- Job: forms the eight poles of a servo motor's rotor, in a stack 28 mm long.
- Runs in a stator bore of 54 mm with a 0.5 mm gap at the poles; the field should be close to a sine wave.
- Eight flat magnets, 11 x 4 mm in section and 9.2 g each, stand like spokes at 0°, 45° and so on. Their inner faces lie 13.5 mm from the axis.
- Eight 4 mm rods on a 39 mm circle, halfway between the magnets, take the torque to end plates. Peak torque is 3 N m.
- The steel shaft is 20.04 mm in diameter here and should not be touched.
- Speed 3000 rpm. Resin fills the remaining play.
- 1,120,000 sheets a year, 0.5 mm thick.

Flux must leave through the pole faces, not leak round the magnets or into the shaft. The sheet is punched in one piece from electrical steel, with as little metal as possible at those leaks. A ring only 1.1 mm wide joins the poles through 1 mm webs, and its 21 mm bore stands clear of the shaft.

Each pole face is an arc of 15 mm radius. The gap grows from 0.5 mm at the crest to 1.75 mm at the pole's edges, which rounds the field toward a sine.

Magnet slots have 0.05 mm of play on each side. Two hooks leave a 2 mm opening in front of the 4 mm magnet. At 3000 rpm it pulls outward with 0.0092 x 0.019 x 314² = 17 N, spread over the whole stack. Small nibs on the ring stop it from sliding inward. Rod holes are 4.1 mm, so the stack can be centred before the resin sets.

CAD program (FreeCAD, mm):

```python
"""Rotor lamination."""

import math
import FreeCAD as App
import Part
from FreeCAD import Vector

FLANGE = 90
SHEET = 0.5  # sheets are stacked to height, not by count, and the baked stack is ground on both faces to its length within 0.05
STATOR_BORE = 54
POLES = 8
AIR_GAP = 0.5
ROTOR_R = STATOR_BORE / 2 - AIR_GAP
POLE_FACE_R = 15
MAGNET_W, MAGNET_T, MAGNET_R, MAGNET_PLAY = 11, 4, 13.5, 0.05
HOOK_GAP = 2
TIE_RING_BORE, TIE_RING_R, POLE_WEB, MAGNET_NIB = 21, 11.6, 1, 1.2
ROD_PCD = 39
ROD_HOLE = 4.1

ORIGIN, Z = Vector(0, 0, 0), Vector(0, 0, 1)


def polar(radius, angle):
    return Vector(radius * math.cos(math.radians(angle)), radius * math.sin(math.radians(angle)), 0)


def circle_of(diameter, count, start):
    return [polar(diameter / 2, start + 360 * k / count) for k in range(count)]


RODS = circle_of(ROD_PCD, POLES, 180 / POLES)
FAR = FLANGE  # a radius outside of everything


def bar(start, end, width):
    """A bar along x, centred on the x axis, as thick as the sheet."""
    return Part.makeBox(end - start, width, SHEET, Vector(start, -width / 2, 0))


def pole_body():
    """Eight bulged pole faces, which meet over the magnets."""
    half = math.pi / POLES
    centre = ROTOR_R - POLE_FACE_R
    valley = centre * math.cos(half) + math.sqrt(POLE_FACE_R**2 - (centre * math.sin(half)) ** 2)
    arcs = [
        Part.Arc(polar(valley, 360 * k / POLES), polar(ROTOR_R, 360 * (k + 0.5) / POLES), polar(valley, 360 * (k + 1) / POLES)).toShape()
        for k in range(POLES)
    ]
    return Part.Face(Part.Wire(arcs)).extrude(Vector(0, 0, SHEET))


def magnet_slot():
    """The slot of the magnet on +x: open between two hooks, and widened inside to thin webs that keep the flux in the poles."""
    slot = Part.makeCylinder(MAGNET_R, SHEET, ORIGIN, Z, 360 / POLES).rotated(ORIGIN, Z, -180 / POLES)
    for angle in (-180 / POLES, 180 / POLES):
        slot = slot.cut(bar(-FAR / 2, FAR / 2, POLE_WEB).rotated(ORIGIN, Z, angle))
    slot = slot.multiFuse([
        bar(TIE_RING_R, MAGNET_R + MAGNET_W + MAGNET_PLAY, MAGNET_T + 2 * MAGNET_PLAY),
        bar(TIE_RING_R, ROTOR_R + 1, HOOK_GAP),
    ]).removeSplitter()
    slot = slot.cut(Part.makeCylinder(TIE_RING_R, SHEET))
    return slot.cut(bar(0, MAGNET_R - MAGNET_PLAY, MAGNET_NIB))


lamination = pole_body().cut(Part.makeCylinder(TIE_RING_BORE / 2, SHEET))
slot = magnet_slot()
for k in range(POLES):
    lamination = lamination.cut(slot.rotated(ORIGIN, Z, 360 * k / POLES))
for rod in RODS:
    lamination = lamination.cut(Part.makeCylinder(ROD_HOLE / 2, SHEET, rod))

result = lamination.removeSplitter()
Part.show(result)
```
